- Pressure lid of a six-way pool valve; guides its stem and marks its stops.
- Datum: joint face on the stem's axis; z up, mm.
- Below: flat deck, radius 108, gasket 178/212 x 2 squeezed to 1.6. Nine 4 mm pilot holes at radius 97.5, spread over 310°; the gap faces front.
- Inside: a turning hood, radius 75, top at 32, lifts 2.7.
- Stem: about 21.7 across, turns and lifts; two 21 x 3 O-rings.
- Spring: pushes up with 425 to 490 N through a 46 mm washer, top at 45.
- Above: the lever's heel rocks on a 58 mm washer at 60. Its 4.4 mm tooth, at radius 33 to 43, dips to 61.3; six stops, every 60° from the right, plus a raised winter stop midway between the right one and the next toward the front. Pressed, the lever's back lands at radius 48, height 63.5, which ends the lift.
- Front: 38 mm hose, axis at 30, pushed on from 135 to 109 out.
- Left: the valve's waste tail, axis 20 below the joint; the lid marks it.
- 1.5 bar, 35 °C. The lever has 0.5 mm of play if the middle rises.
- 30,000 a year.

Stiffness decides the shape. At 1.5 bar water and spring push up with about 5 kN, some 550 N on each of nine screws, and a middle that rises too far makes the lever pull on the rotor.

The shell is 3.5 mm PP-GF30, injection moulded, with one slide for the hose port. Nine 2.6 mm ribs run from the screw bosses to a cup round the spring. They arch over the hood with their undersides at 36.5 mm, 1.8 mm clear when it is lifted. I estimate a rise of 0.6 mm, to be tested: the lever then takes a little of the spring's force.

The gland is a 26.4 mm bore that squeezes the O-rings by about a fifth. A ring beside it backs the spring's washer.

On top, a raised ring has six notches, 5.4 mm wide and 4.5 mm deep, and one only 1 mm deep for winter. An outer ring, 3.5 mm high and 50 mm in radius, stops the pressed lever. The rim bears on the deck outside the gasket, which fixes its squeeze.

The part in CadQuery (millimetres):

```python
"""Bonnet. The joint face lies at z = DECK (315): take 315 off for the brief's heights. Front is -y, right is +x."""

from math import radians, tan
import cadquery as cq

DRAFT = 0.6
SLOPE = tan(radians(DRAFT))
WALL = 4
SCREW_CLEAR = 5.4
DECK = 315
TAIL_BIG = 38
SECTORS = 6
WINTER = -30
SEAT_RING = 73
HOOD_Z = 347
STEM_D = 22.6
WASHER_D = 46
GLAND_Z, GLAND_H, GLAND_D = 360, 7.4, 26.4
BONNET_GASKET = (178, 212)
BONNET_SEAL_H = 1.6
BONNET_R, BONNET_TOP, BONNET_WALL, INDEX_R, INDEX_Z = 107.5, 375, 3.5, 50, 378.5
NOTCH_R, NOTCH_Z, NOTCH_W = 37, 379.5, 5.4
BONNET = [(0, BONNET_TOP), (INDEX_R, BONNET_TOP), (78, 371.3, 5), (107, 349.5, 52), (BONNET_R, DECK), (BONNET_R, DECK - 20), (0, DECK - 20)]
SCREW_R, SCREW_SEAT, POCKET_Z = 97.5, 320.5, 343
BONNET_SCREWS = cq.Workplane().polarArray(SCREW_R, -65, 310, 9)
CUP_R, ARCH_Z, ARCH_T = 25.3, HOOD_Z + 4.5, 2.6  # the bonnet's ribs arch over the lifted hood, from a cup round the spring down to the screws
UNDER_ARCHES = [(0, GLAND_Z), (CUP_R, GLAND_Z), (CUP_R, ARCH_Z), (SEAT_RING, ARCH_Z, 14), (SCREW_R, SCREW_SEAT), (0, SCREW_SEAT)]
FEED_Z, FEED_END = 345, 135  # the pump's port
HOSE_START = 109


def outline(corners, inset=0):
    """A flat shape from corners (x, y) or (x, y, radius), moved in all round by inset."""
    face = cq.Face.makeFromWires(cq.Wire.makePolygon([cq.Vector(c[0], c[1], 0) for c in corners], close=True))
    for x, y, radius in (c for c in corners if len(c) == 3):
        corner = min(face.Vertices(), key=lambda v: (v.Center() - cq.Vector(x, y, 0)).Length)
        face = face.fillet2D(radius, [corner])
    wire = face.outerWire()
    return wire.offset2D(-inset, "intersection")[0] if inset else wire


def spun(profile, inset=0):
    """A solid of revolution about z, from corners (r, z) or (r, z, radius)."""
    # corners on the axis are shifted so that the inset brings them back to it
    corners = [(r or -inset, *rest) for r, *rest in profile]
    return (
        cq.Workplane()
        .add(outline(corners, inset))
        .toPending()
        .revolve(360, (0, 0, 0), (0, 1, 0))
        .rotate((0, 0, 0), (1, 0, 0), 90)
    )


def drafted(plan, z0, z1, draft=DRAFT):
    """The plan at z0, narrowing toward z1, up or down."""
    return cq.Workplane().add(plan).toPending().extrude(z1 - z0, taper=draft).translate((0, 0, z0))


def post(d, z0, z1, slope=SLOPE):
    """A round boss or cored hole, d across at z0."""
    return spun([(0, z0), (d / 2, z0), (d / 2 - abs(z1 - z0) * slope, z1), (0, z1)])


def ring(r, t, z0, z1, slope=SLOPE):
    """A round wall of mean radius r, t thick at z0."""
    tip = t / 2 - abs(z1 - z0) * slope
    return spun([(r - t / 2, z0), (r + t / 2, z0), (r + tip, z1), (r - tip, z1)])


def rib(x0, x1, t, z0, z1, draft=DRAFT):
    """A straight wall along x, t thick at z0."""
    return drafted(outline([(x0, -t / 2), (x1, -t / 2), (x1, t / 2), (x0, t / 2)]), z0, z1, draft)


def repeated(part, places):
    """A copy of the part at each of the places."""
    return places.eachpoint(lambda loc: part.val().moved(loc)).combine()


def feed(part):
    """The part turned from the z axis to the axis of the pump's port."""
    return part.rotate((0, 0, 0), (1, 0, 0), 90).translate((0, 0, FEED_Z))


FEED_BORE = feed(post(TAIL_BIG - 5, FEED_END, SEAT_RING))

# a rib from each screw boss to the gland
arches = (
    repeated(rib(GLAND_D / 2 + 1 - SCREW_R, 0, ARCH_T, BONNET_TOP, SCREW_SEAT), BONNET_SCREWS)
    .cut(spun(UNDER_ARCHES))
    .union(ring(CUP_R, ARCH_T, BONNET_TOP, ARCH_Z))
)

room = (
    spun(BONNET, BONNET_WALL)
    # the gland, and a ring that backs the spring's washer
    .cut(post(GLAND_D + 6, BONNET_TOP, GLAND_Z))
    .cut(ring(WASHER_D / 2 - 3, 2.6, BONNET_TOP, GLAND_Z))
    # screw bosses
    .cut(repeated(post(17, BONNET_TOP, DECK), BONNET_SCREWS))
    .cut(arches)
    .union(post(BONNET_GASKET[1] + 0.4, DECK, DECK + BONNET_SEAL_H))
)

# the flow mark over the waste tail
marker = spun(BONNET, -0.6).intersect(rib(3 - SCREW_R, 13 - SCREW_R, 3, POCKET_Z, BONNET_TOP, 0))

bonnet = (
    spun(BONNET[:-2] + [(0, DECK)])
    .union(ring(INDEX_R - 1.25, 2.5, BONNET_TOP - 1, INDEX_Z))
    .union(ring(NOTCH_R, WALL, BONNET_TOP, NOTCH_Z))
    .union(marker)
)
pointer = drafted(outline([(0, -3.5), (7, 0, 1.2), (0, 3.5)]), BONNET_TOP - 2, INDEX_Z - 0.5, 2)
bonnet = bonnet.union(repeated(pointer, cq.Workplane().polarArray(INDEX_R - 1, 0, 360, SECTORS)))

# notches for the lever's tooth
notch = rib(NOTCH_R - 4, NOTCH_R + 4, NOTCH_W, NOTCH_Z, BONNET_TOP, 3)
winter_notch = rib(NOTCH_R - 4, NOTCH_R + 4, NOTCH_W, NOTCH_Z, NOTCH_Z - 1, 3)
bonnet = (
    bonnet
    .cut(repeated(notch, cq.Workplane().polarArray(0, 0, 360, SECTORS)))
    .cut(winter_notch.rotate((0, 0, 0), (0, 0, 1), WINTER))
)

bonnet = (
    bonnet
    .union(feed(spun([(0, 75), (21, 75), (20.6, HOSE_START - 4), (TAIL_BIG / 2 + 0.1, HOSE_START - 3), (TAIL_BIG / 2 - 0.2, FEED_END), (0, FEED_END)])))
    .cut(room)
    .cut(FEED_BORE)
    .cut(post(GLAND_D, GLAND_Z, GLAND_Z + GLAND_H))
    .cut(post(GLAND_D + 1.2, GLAND_Z, GLAND_Z + 1.3, 0.5))
    .cut(post(STEM_D - 0.4, GLAND_Z, BONNET_TOP))
)

pocket = cq.Workplane(origin=(10, 0, BONNET_TOP)).slot2D(20 + 13, 13).extrude(POCKET_Z - BONNET_TOP, taper=DRAFT)
bonnet = (
    bonnet
    .cut(repeated(pocket, BONNET_SCREWS))
    .cut(repeated(post(11.4, POCKET_Z, SCREW_SEAT), BONNET_SCREWS))
    .cut(repeated(post(SCREW_CLEAR, SCREW_SEAT, DECK), BONNET_SCREWS))
)

result = bonnet
```
